A fogging robot stores 16 litres of dilute chlorine- or peroxide-based disinfectant in this vessel, and 1,000 are needed a year. From the centre of its base (x left, y rear), it stands on a steel cradle whose front and rear lips are 295 mm apart and 20 mm high; above them 299 mm is free. Steel straps leave 300 mm sideways and 258 mm of height. A vertical mist pipe, 75 mm across, passes through the centre, and a 14 mm spill pipe at (-129, 90). Round the top of the mist pipe, a fixed sleeve 85 mm across reaches down to 250 mm above the base. A filler neck needs a 56 mm hole in the top at (80, 95). Two threaded ports need 18 mm holes in the base: the outlet to the valve at (75, 40), and one for a level sensor at (-75, 10). The robot drives over thresholds and 8 degree ramps.

The mist pipe makes this a ring-shaped vessel, so I look for a process that forms a closed hollow with a tunnel in one piece. Blow moulding would need a dearer tool for 1,000 a year, and a welded box has long seams to leak. Rotomoulded HDPE has no seams, resists the liquid and lets neck and ports be welded on.

The outside is 297 x 296 x 255 mm with a 4 mm wall, which holds about 18 litres and leaves air above the 16. The mould parts at half height. From there the walls draw in by 1 degree both ways, so the base slips between the cradle's lips.

The tunnel is 80 mm at its narrowest and widens to both ends for release, clearing the pipe by 2.5 mm. At the top, its wider, rounded mouth clears the sleeve by about 2 mm. A 24 mm wide flute in the side wall lets the spill pipe pass outside the liquid. Upright corners are rounded to 28 mm and the edges to 10 mm, so the powder flows and the wall stays even. The holes are cut afterwards in a jig.

The part in CadQuery (millimetres):

```python
"""Tank. 18 litres inside, for 16 of liquid."""

import math
import cadquery as cq

TANK, TANK_WALL, CHIMNEY_D = (297, 296, 255), 4, 80
FILLER_AT = (80, 95)
FILLER_PILOT = 56
SPILL_AT = (-129, 90)
FLUTE_W = 24
TANK_PORTS = ((75, 40), (-75, 10))
PORT_PILOT = 18


def tan(degrees):
    return math.tan(math.radians(degrees))


def tank_form(inset):
    """The tank as moulded, so far inside its outer face: parted at half height, with a chimney for the riser and a flute for the spill pipe."""
    w, d, h = TANK
    r = CHIMNEY_D / 2 + inset
    flute_mouth = cq.selectors.BoxSelector(
        (-w / 2 - 1, SPILL_AT[1] - FLUTE_W, -1),
        (-w / 2 + inset + 1, SPILL_AT[1] + FLUTE_W, 1),
    )
    plan = (
        cq.Sketch()
        .rect(w - 2 * inset, d - 2 * inset)
        .vertices()
        .fillet(28 - inset)
        .reset()
        .push([(SPILL_AT[0] - 20, SPILL_AT[1])])
        .slot(40, FLUTE_W + 2 * inset, mode="s")
        .reset()
        .vertices(flute_mouth)
        .fillet(15 - inset)
        .reset()
    )
    chimney = (
        cq.Workplane("XZ")
        .polyline([
            (0, -1),
            (r + h / 2 * tan(1.5), -1),
            (r, h / 2),
            (r + h / 2 * tan(1.5), h + 1),
            (0, h + 1),
        ])
        .close()
        .revolve(360, (0, 0, 0), (0, 1, 0))
    )
    return (
        cq.Workplane("XY", origin=(0, 0, h / 2))
        .placeSketch(plan)
        .extrude(h / 2 - inset, taper=1)
        .mirror("XY", (0, 0, h / 2), union=True)
        .cut(chimney)
        .faces("<Z or >Z")
        .edges()
        .fillet(10 - inset)
    )


filler = (
    cq.Workplane("XY", origin=(0, 0, TANK[2] - TANK_WALL - 1))
    .center(*FILLER_AT)
    .circle(FILLER_PILOT / 2)
    .extrude(TANK_WALL + 1)
)
ports = (
    cq.Workplane("XY", origin=(0, 0, -1))
    .pushPoints(TANK_PORTS)
    .circle(PORT_PILOT / 2)
    .extrude(TANK_WALL + 2)
)

result = tank_form(0).cut(tank_form(TANK_WALL)).cut(filler).cut(ports)
```
